Each side of a robot's wrist has an open belt drive that must be shut off from grinding dust. Measured from the bend axis, the housing's rim is flat from 93 to 393 mm back and just over 156 mm high. Ahead of 93 mm it leans inward by 2.5°, and its outline narrows at about 10° per edge to a round nose 68 mm ahead of the axis. M4 threads sit at 174 and 374 mm back, ±72 mm up, and at 28 mm back, ±60 mm up. The pulleys end 6 mm below the flat rim's plane. The wrist hangs at the end of the arm, so weight costs payload. The two sides are mirror images; 50 covers are needed a year.

A flat sheet would stand off the leaning nose and let dust in, so the cover has one crease of 2.5° at 93 mm and lies on the rim all round. The front pulley still clears it by a little over 1 mm.

It is 3 mm 5052 aluminium, laser-cut and creased. With liquid gasket on the rim, that is stiff enough to seal between six screws, and at about 0.5 kg it weighs a third of the same cover in steel. Laid on dry, the sheet's own unevenness would let fine dust in.

The outline is 156 mm high and ends almost flush with the housing's edge, so nothing can catch under it. The nose narrows at 10.2° per edge to a rounded end.

Outline and holes are symmetrical about the long centre line. The same piece, turned over about that line, therefore fits both sides, and the shop makes one part instead of two hands. Holes are 4.5 mm for the M4 screws.

The model, in OpenSCAD:

```openscad
// Side cover.

$fn = 96;
eps = 0.01;

WRIST_BACK = 393;
WRIST_KNEE = 93;
WRIST_BEVEL = 2.5;
NOSE_X = -8;
SCREW_CLEAR = 4.5;  // M4 clearance
SIDE_SCREWS = [for (x = [174, 374], s = [1, -1]) [x, s * 72]];
NOSE_SCREWS = [for (s = [1, -1]) [28, s * 60]];
SIDE_COVER_T = 3;
SIDE_COVER_Z = 78;
SIDE_COVER_R = 60;
SIDE_COVER_NOSE = WRIST_KNEE - NOSE_X + SIDE_COVER_R;
NOSE_SLOPE = 10.2;

CORNER_R = 6;
BEND_R = 3;  // inside radius of the bend
BEND_X = WRIST_KNEE + 0.1;

function arc(c, r, a0, a1, n) =
    [for (i = [0:n]) let (a = a0 + (a1 - a0) * i / n) c + r * [cos(a), sin(a)]];

module screw_holes(places) {
    for (p = places) translate(p) circle(d = SCREW_CLEAR);
}

// the flat behind the bend
module side_panel() {
    linear_extrude(SIDE_COVER_T) difference() {
        hull() {
            translate([BEND_X - eps, -SIDE_COVER_Z]) square([CORNER_R, 2 * SIDE_COVER_Z]);
            for (s = [1, -1])
                translate([WRIST_BACK - 1 - CORNER_R, s * (SIDE_COVER_Z - CORNER_R)]) circle(CORNER_R);
        }
        screw_holes(SIDE_SCREWS);
    }
}

// the tapered, rounded flat ahead of the bend, which lies at x = 0
module nose_panel() {
    r = SIDE_COVER_R - 2;
    cx = r - SIDE_COVER_NOSE;
    cy = SIDE_COVER_Z + cx * tan(NOSE_SLOPE) - r / cos(NOSE_SLOPE);
    linear_extrude(SIDE_COVER_T) difference() {
        polygon(concat(
            [[0, -SIDE_COVER_Z], [eps, -SIDE_COVER_Z], [eps, SIDE_COVER_Z], [0, SIDE_COVER_Z]],
            arc([cx, cy], r, 90 + NOSE_SLOPE, 180, 80),
            arc([cx, -cy], r, 180, 270 - NOSE_SLOPE, 80)));
        screw_holes([for (p = NOSE_SCREWS) [p[0] - WRIST_KNEE + 0.1, p[1]]]);
    }
}

// the bend, about the y axis
module bend() {
    rotate([90, 0, 0])
        linear_extrude(2 * SIDE_COVER_Z, center = true)
            polygon(concat(
                arc([0, 0], BEND_R + SIDE_COVER_T, 90, 90 + WRIST_BEVEL, 4),
                arc([0, 0], BEND_R, 90 + WRIST_BEVEL, 90, 4)));
}

union() {
    side_panel();
    translate([BEND_X, 0, -BEND_R]) {
        bend();
        rotate([0, -WRIST_BEVEL, 0]) translate([0, 0, BEND_R]) nose_panel();
    }
}
```
